Oil at up to 14 MPa and 6 L/min must get from a tee high on a forklift's mast to the port of one lift cylinder. The datum is the cylinder's axis, at the height of the lower socket. Both sockets take 12.7 mm tube with cutting rings and face outboard. The lower one seats the tube 78 mm ahead of the axis and 35 mm inboard; the upper one 106 mm behind, 43 mm inboard and 970 mm up. Each needs 35 mm of straight tube. A clamp holds the tube 408 mm up, 78 mm ahead and 26 mm outboard. The cylinder is 63.5 mm thick. A wheel housing stands 37 mm outboard up to a height of 129 mm, and a box 40 mm outboard up to 429 mm. Bearing caps behind the cylinder reach 876 mm. The mast tilts past them all. One per truck, 150 a year.

The tube and everything it joins ride on the mast, so it can be rigid. I choose seamless steel tube with a 1.5 mm wall. At 14 MPa the hoop stress is 14 × 12.7 / 3 = 59 MPa, and the oil moves at about 1.4 m/s.

From the tee the tube runs outboard, then forward over the bearing caps, then down beside the cylinder with 9 mm between them. Above the box, two bends of about 36° step it forward to the port's line and inboard. Below them it passes the wheel housing with 4.6 mm to spare. A straight drop would run into the box.

Three more bends are 90°. All five have a centre-line radius of 25.4 mm, so one bending tool does the whole pipe. The straights at the ends are 35 mm or longer, so nut and cutting ring slide on.

The part in CadQuery (millimetres):

```python
"""Near pipe, in the truck's coordinates: x forward, z up from the ground, outboard toward -y.

The brief's datum, the cylinder's axis at the height of the lower socket, lies at (1616, -363, 111.5)."""

import cadquery as cq

T6 = 6.35
OUTER_X = 1616
MID_TIE_Z = 1057
RAM_Y = 363
PORT_Z, PORT_R, PORT_Y, PORT_RISE, JOG_Z = 85.5, 78, 26, 26, (640, 560)  # between the heights JOG_Z, above the box, the pipe steps forward and inboard
PORT_REACH = 35
PIPE_X = 1638
PIPE_Y = 404.5
PIPE_D = 12.7
TEE_X = 1510
TEE_Y = -300
HALF_HEIGHT = 18
PIPE_Z = MID_TIE_Z + T6 + HALF_HEIGHT


def pipe_corners(side):
    upper, lower = (PIPE_X, side * PIPE_Y), (OUTER_X + PORT_R, side * (RAM_Y + PORT_Y))
    return [(TEE_X, TEE_Y + side * 20, PIPE_Z), (TEE_X, upper[1], PIPE_Z), (*upper, PIPE_Z), (*upper, JOG_Z[0]), (*lower, JOG_Z[1]), (*lower, PORT_Z + PORT_RISE),
            (lower[0], side * (RAM_Y - PORT_REACH), PORT_Z + PORT_RISE)]


PIPE_WALL, PIPE_BEND = 1.5, 2
points = pipe_corners(-1)
d = PIPE_D

line = cq.Wire.makePolygon([cq.Vector(*p) for p in points]).fillet(PIPE_BEND * d)

result = (
    cq.Workplane("XZ", origin=points[0])
    .circle(d / 2)
    .circle(d / 2 - PIPE_WALL)
    .sweep(line)
)
```
